- Job: limit leakage from an impeller's outlet back to its inlet, round the rotating eye of a coolant pump.
- The eye is a steel tube, 39 mm outside, turning at 3,390 rpm. It may run slightly off centre.
- Datum z = 0 is the chamber floor on which the ring lies. The floor has a 41 mm hole, and the eye ends at z = −0.5.
- A fixed sheet cover, also with a 41 mm hole, lies over the ring. The room under it is 2.8 mm high and about 49.6 mm across.
- At assembly the eye enters from above, unseen.
- Pressure difference: up to 1.43 bar, higher above the ring.
- Thin emulsion or light oil up to 60 °C, without grit.
- Three per pump, 24,000 a year.

A fixed ring would need enough clearance for every error between shaft and chamber. This one floats, so the eye can centre it and the gap can be small. The bore is 39.4 mm, 0.2 mm clear all round. The leakage area is then π x 39.2 x 0.2 = 25 mm², against 126 mm² through the bare 41 mm hole.

The eye's surface moves at π x 0.039 x 3,390 / 60 = 6.9 m/s and will touch the ring at times. PTFE slides on steel with little friction, so I turn the ring from PTFE tube.

The outside is 48 mm. That leaves about 0.8 mm of sideways travel, and the ring still overlaps the floor by 3.5 mm when centred. Pressure from above holds it down on that face. At 2.5 mm high it has 0.3 mm of play under the cover, which therefore doesn't pinch it.

A 1 x 1 mm chamfer opens the upper end of the bore to 41.4 mm, so the ring finds the eye as the chamber is pushed up.

The model, in CadQuery:

```python
"""Neck ring."""

import cadquery as cq

EYE_LEAD = (1, 1)
EYE_D = 39
NECK_RING = (48, EYE_D + 0.4, 2.5)

outside, bore, height = NECK_RING

# Bore about z, with a lead-in at its mouth.
result = (
    cq.Workplane("XY")
    .circle(outside / 2)
    .circle(bore / 2)
    .extrude(height)
    .faces(">Z")
    .edges(cq.selectors.RadiusNthSelector(0))
    .chamfer(*EYE_LEAD)
)
```
